Where the lead leaves a yacht winch's case, we need one part to keep spray out, spare the wires from sharp bends and hold the free end of the circuit board. Origin: the metal wall's outer face, at its lower edge, x outward, z up. The wall is 1.2 mm thick, with a notch 6 wide and 5.2 high, open at the bottom; the bottom cover closes it at z = 0 when screwed up. The lead is three wires, each 1.25 mm, side by side at z 3.4. Inside, the cover's floor is at z -2.5, and its end wall is at x -1.4 below z 0. The board is 0.8 thick, lower face at z -1.0, with its edge at x -2.95 in a recess 7 wide. Outside, keep within 6 mm of the wall. Sun, salt and hand tugs on the lead. 15,000 a year.

All three jobs call for something soft, and EPDM stands sun and salt water. It is made in a two-part mould, with a blade that forms the wires' passage and draws out through the nose.

The neck is 6.4 x 5.8 mm in a notch of 6 x 5.2, so closing the cover squeezes it by 0.6 mm in height. A rim of 0.9 mm on each side of the wall keeps it from being pulled through. The holes are 1.1 mm for 1.25 mm wires and run together, so the flat lead is gripped round its outline. A hand tug can overcome that grip and reach the solder joints, so the grommet is also glued to the lead once its jaws are on the board.

Outside, a nose tapers from 6.2 x 4.8 to 5.4 x 2.8 mm and ends 4.85 mm from the wall, which spreads the bend of the lead.

Inside, a block 6 mm wide stands on the cover's floor. A slot of 0.6 mm with a flared mouth grips the 0.8 mm board. That supports the board's end without a screw or any hard contact.

The model, in build123d:

```python
"""Grommet. Origin: on the sleeve's outer face, at its lower end."""

from build123d import *

Z_SLEEVE = 3.6
WALL = 1.2
LEAD_IN = 0.3
FIT = 0.1  # play where a moulded face locates or runs
BOTTOM_FLOOR = 1.1
SLEEVE_L = 40.3
Z_MOTOR = 22.4  # the motor's front face; every Z_ is a height above the case's base
MOTOR_L = 19
BOARD_T = 0.8
Z_BOARD = Z_MOTOR - MOTOR_L - BOARD_T
BOARD_NOTCH_X = 17.2
WIRE_D, Z_LEAD = 1.25, 7
NOSE_END_X, NOSE_ROOT_W, NOSE_ROOT_H, NOSE_END_W, NOSE_END_H, GROMMET_R = 25, 6.2, 4.8, 5.4, 2.8, 0.5
NOTCH_W, NOTCH_H, GROMMET_RIM = 6, 5.2, 0.9
SQUEEZE_W, SQUEEZE_H, GRIP_D = 0.4, 0.6, 1.1  # the grommet is squeezed in its notch and grips each wire
JAW_X, JAW_L, JAW_H, JAW_GAP = 15.6, 2.9, 4.1, 0.6  # its jaws grip the board's end and stand on the bottom cover


def lead_section(x):
    """The way for the flat lead through the grommet: three round wires that run together."""
    with BuildSketch(Plane.YZ.offset(x)) as section:
        with Locations((0, Z_LEAD - Z_SLEEVE)):
            Rectangle(2 * WIRE_D, WIRE_D / 2)
            with GridLocations(WIRE_D, 0, 3, 1):
                Circle(GRIP_D / 2)
    return section.sketch


lead = Z_LEAD - Z_SLEEVE
foot = (Align.CENTER, Align.MIN)
with BuildPart() as grommet:
    with BuildSketch(Plane.YZ):  # neck
        Rectangle(NOTCH_W + SQUEEZE_W, NOTCH_H + SQUEEZE_H, align=foot)
    extrude(amount=-WALL)
    with BuildSketch(Plane.YZ, Plane.YZ.offset(-WALL - GROMMET_RIM)):  # a rim on each side of the wall
        RectangleRounded(NOTCH_W + 2 * GROMMET_RIM, NOTCH_H + GROMMET_RIM, GROMMET_R, align=foot)
    extrude(amount=GROMMET_RIM)
    with BuildSketch(Plane.YZ.offset(GROMMET_RIM)):  # nose
        with Locations((0, FIT)):
            RectangleRounded(NOSE_ROOT_W, NOSE_ROOT_H, GROMMET_R, align=foot)
    with BuildSketch(Plane.YZ.offset(NOSE_END_X - SLEEVE_L / 2)):
        with Locations((0, lead)):
            RectangleRounded(NOSE_END_W, NOSE_END_H, GROMMET_R)
    loft()
    with BuildSketch(Plane.XZ):  # jaws for the board
        with Locations((JAW_X - SLEEVE_L / 2, BOTTOM_FLOOR - Z_SLEEVE)):
            RectangleRounded(JAW_L, JAW_H, GROMMET_R, align=(Align.MIN, Align.MIN))
        with Locations((JAW_X - SLEEVE_L / 2, Z_BOARD + BOARD_T / 2 - Z_SLEEVE)):
            Rectangle(2 * (BOARD_NOTCH_X - JAW_X), JAW_GAP, mode=Mode.SUBTRACT)
            RegularPolygon(JAW_GAP / 2 + LEAD_IN, 4, mode=Mode.SUBTRACT)
    extrude(amount=NOTCH_W / 2, both=True)
    extrude(lead_section(0), NOSE_END_X - SLEEVE_L / 2, both=True, mode=Mode.SUBTRACT)

result = grommet.part
```
